Design the upright of a robot pedestal. It stands centred between two horizontal S235 plates, each 410 mm square, and is joined to both for good. Measured from the floor, the lower plate's top is at 30 mm and the upper plate's underside at 392 mm.

M16 floor anchors stand at ±178 mm in both directions. M16 threads run through the upper plate at ±160 mm. Both sets must stay outside the column, with room for a socket on the anchors. Four 6.6 mm holes through the upper plate, at ±80 mm in both directions, vent the column's inside during welding.

The robot tips the column with up to 3.1 kN m in normal work and about 9 kN m for an instant in a crash, from any side. In normal work the column may add no more than 0.2 mm of movement at a tool 1.9 m away. Yearly need: 300, for an oily press shop.

Stiffness decides this piece, and a closed square tube gives most of it per kilogram in every direction. I use standard S235 box section, 300 mm square with 8 mm walls, because it welds to the plates and needs only two saw cuts. A 290 mm square would be stiff enough too, but it is not a standard size, and 300 columns a year take only about 109 m, too little for a special rolling. The length is 392 − 30 = 362 mm.

The section's second moment of area is about 1.28 × 10⁸ mm⁴. At 3.1 kN m the top tilts by 3.1 × 10⁶ × 362 / (210,000 × 1.28 × 10⁸) = 0.042 mrad, or 0.08 mm at 1.9 m. In a crash, 9 kN m across the corners gives only about 14 MPa.

The 20 mm outside corners leave 48 mm to each anchor's centre, enough for a socket, and 22 mm to the centres of the upper threads. There are no holes or brackets, so the piece goes from saw to welding jig.

The part in FreeCAD (millimetres):

```python
"""Column. Z = 0 is its lower end, on the lower plate, 30 mm above the floor."""

import FreeCAD as App
import Part
from FreeCAD import Vector

PEDESTAL_H = 420
PLATE_T = 30
TOP_PLATE_T = PLATE_T - 2  # it is milled flat after welding
COLUMN_H = PEDESTAL_H - PLATE_T - TOP_PLATE_T
COLUMN, COLUMN_WALL, COLUMN_R = 300, 8, 20  # a standard box section


def rounded_bar(width, radius):
    bar = Part.makeBox(width, width, COLUMN_H, Vector(-width / 2, -width / 2, 0))
    corners = [e for e in bar.Edges if abs(e.CenterOfMass.z - COLUMN_H / 2) < 0.001]
    return bar.makeFillet(radius, corners)


outside = rounded_bar(COLUMN, COLUMN_R)
inside = rounded_bar(COLUMN - 2 * COLUMN_WALL, COLUMN_R - COLUMN_WALL)
column = outside.cut(inside)

result = column
Part.show(result)
```
